- Ends the tether of an underwater vehicle: three cables come in, six sockets go out. Every joint must stay dry for good at 0.5 bar.
- Datum: middle of the stern bar's axis; x along the bar, y aft, z up.
- The bar is a 20 mm pipe, bare from x = −79 to 79, with vertical 4.5 mm holes right through at x = ±30.
- Cables of 9, 6 and 4 mm arrive from above, from a clamp 139 mm over the bar. They bend at 30 mm radius or more.
- Six panel sockets face aft. Each has a round tail 13 mm across with a flat 5.5 mm from its axis, reaching 10 mm behind the panel.
- Their plugs are 18.8 mm across and are turned by hand.
- A separate rope takes the hauling load.
- The whole unit must come off the vehicle for repair.
- One needed a year.

Dry for good means no air space, so this part is a mould that stays on: it holds wires and sockets while epoxy is poured round them. One a year rules out tooling, and printed nylon gives trough, cup and forks in one piece. The epoxy does the sealing.

The trough is 146 mm long and fits the bare bar. Its six holes stand 24 mm apart, which leaves 5 mm between plug rings; fingers grip them from above and below. Each hole has a flat that clocks its socket. Most of the top is open, so the cores of five sockets can be soldered in place. The sixth, at x = −60, lies under the cup: its cores are drawn out through its hole and soldered before it is pushed in.

At x = −57 a cup of 24 mm bore rises to 44 mm above the bar's axis. It takes the three cables from above and gives the epoxy height to grip their jackets. The trough is poured first and must set before the cup is filled, or the epoxy would run out over the trough's brim, 12.5 mm above the axis.

Two forks, 12 mm wide, slide over the bar from astern with 0.2 mm of play. M4 screws through the existing holes at ±30 mm hold them, so the unit comes off the bar with two screws.

The part in CadQuery (millimetres):

```python
"""Splice cup. The tether's end: its cables enter the cup, and their cores run along the trough to six sockets. Two forks and screws hold it on the stern bar."""

import cadquery as cq

EPOXY = 0.4
LEAD = 0.5
M4_CLEAR = 4.5
PIPE = 20
STERN_PITCH = 60  # two holes flood the stern bar, and also take the splice cup's screws
CLAMP_PLAY = 0.2
CUP = 27
CUP_WALL = 1.5
CUP_X = -57
CUP_NECK = 14
CUP_FLOOR = 18
CUP_TOP = 44
CUP_FILL = 42
TROUGH_LENGTH, TROUGH_WIDTH, TROUGH_HEIGHT, TROUGH_WALL, TROUGH_SIDE, FORK_WIDTH, FORK_THICK = 146, 21, 25, 2, 3, 12, 3.5
TROUGH_Y = (PIPE + CLAMP_PLAY + TROUGH_WIDTH) / 2
JACK = 13
JACK_FLAT = 5.5
JACK_TAIL = 10
JACK_PITCH = 24
JACKS = {"starboard surge": "Motor", "aux": "Aux", "camera": "Camera", "starboard lift": "Motor", "port lift": "Motor", "port surge": "Motor"}
JACK_PLACES = {name: (k - (len(JACKS) - 1) / 2) * JACK_PITCH for k, name in enumerate(JACKS)}


def turned(outline):
    """An outline of (diameter, height) corners, revolved about the cup's axis."""
    return (
        cq.Workplane("XZ", origin=(CUP_X, TROUGH_Y, 0))
        .polyline([(d / 2, h) for d, h in outline])
        .close()
        .revolve(360, (0, 0), (0, 1))
    )


def socket(d, bottom, mouth):
    """A blind seat with a lead-in at its mouth."""
    return turned([(0, bottom), (d, bottom), (d, mouth - LEAD), (d + 2 * LEAD, mouth), (0, mouth)])


def cup_room():
    """The hollow of the trough below its brim, and of the cup that stands on it."""
    bore = CUP - 2 * CUP_WALL
    trough = cq.Workplane("XY", origin=(0, TROUGH_Y, 0)).box(
        TROUGH_LENGTH - 2 * TROUGH_WALL, TROUGH_WIDTH - 2 * TROUGH_SIDE, TROUGH_HEIGHT - 2 * TROUGH_WALL
    )
    return trough.union(
        turned([(0, 0), (CUP_NECK, 0), (CUP_NECK, TROUGH_HEIGHT / 2), (bore, CUP_FLOOR + CUP_WALL), (bore, CUP_FILL), (0, CUP_FILL)])
    )


def jack_tails(play):
    """The round tails of the panel sockets, with the flats that clock them."""
    section = (
        cq.Sketch()
        .push([(0, x) for x in JACK_PLACES.values()])
        .circle(JACK / 2 + play)
        .reset()
        .push([(JACK_FLAT + play + JACK / 2, x) for x in JACK_PLACES.values()])
        .rect(JACK, JACK, mode="s")
        .reset()
    )
    return cq.Workplane("ZX", origin=(0, TROUGH_Y + TROUGH_WIDTH / 2, 0)).placeSketch(section).extrude(-JACK_TAIL)


def fork(x):
    """A fork that straddles the stern bar, with its screw hole."""
    back, front = -FORK_WIDTH / 2, seat / 2 + TROUGH_SIDE
    inner, outer = seat / 2, seat / 2 + FORK_THICK
    body = (
        cq.Workplane("YZ", origin=(x, 0, 0))
        .moveTo(back, outer)
        .lineTo(front, outer)
        .lineTo(front, -outer)
        .lineTo(back, -outer)
        .lineTo(back, -inner)
        .lineTo(0, -inner)
        .threePointArc((inner, 0), (0, inner))
        .lineTo(back, inner)
        .close()
        .extrude(FORK_WIDTH / 2, both=True)
    )
    return body.cut(cq.Workplane("XY", origin=(x, 0, 0)).circle(M4_CLEAR / 2).extrude(seat, both=True))


seat = PIPE + CLAMP_PLAY
part = cq.Workplane("XY", origin=(0, TROUGH_Y, 0)).box(TROUGH_LENGTH, TROUGH_WIDTH, TROUGH_HEIGHT)
part = part.union(
    turned([(0, TROUGH_HEIGHT / 2), (TROUGH_WIDTH - 2, TROUGH_HEIGHT / 2), (CUP, CUP_FLOOR), (CUP, CUP_TOP), (0, CUP_TOP)])
)
for x in (-STERN_PITCH / 2, STERN_PITCH / 2):
    part = part.union(fork(x))
part = part.cut(cup_room())
part = part.cut(socket(CUP - 2 * CUP_WALL, CUP_FILL, CUP_TOP))
part = part.cut(
    cq.Workplane("XY", origin=(CUP_X + CUP / 2, TROUGH_Y, 0)).box(
        TROUGH_LENGTH / 2 - TROUGH_WALL - CUP_X - CUP / 2,
        TROUGH_WIDTH - 2 * TROUGH_SIDE,
        TROUGH_HEIGHT,
        centered=(False, True, False),
    )
)
part = part.cut(jack_tails(EPOXY / 2))

result = part
```
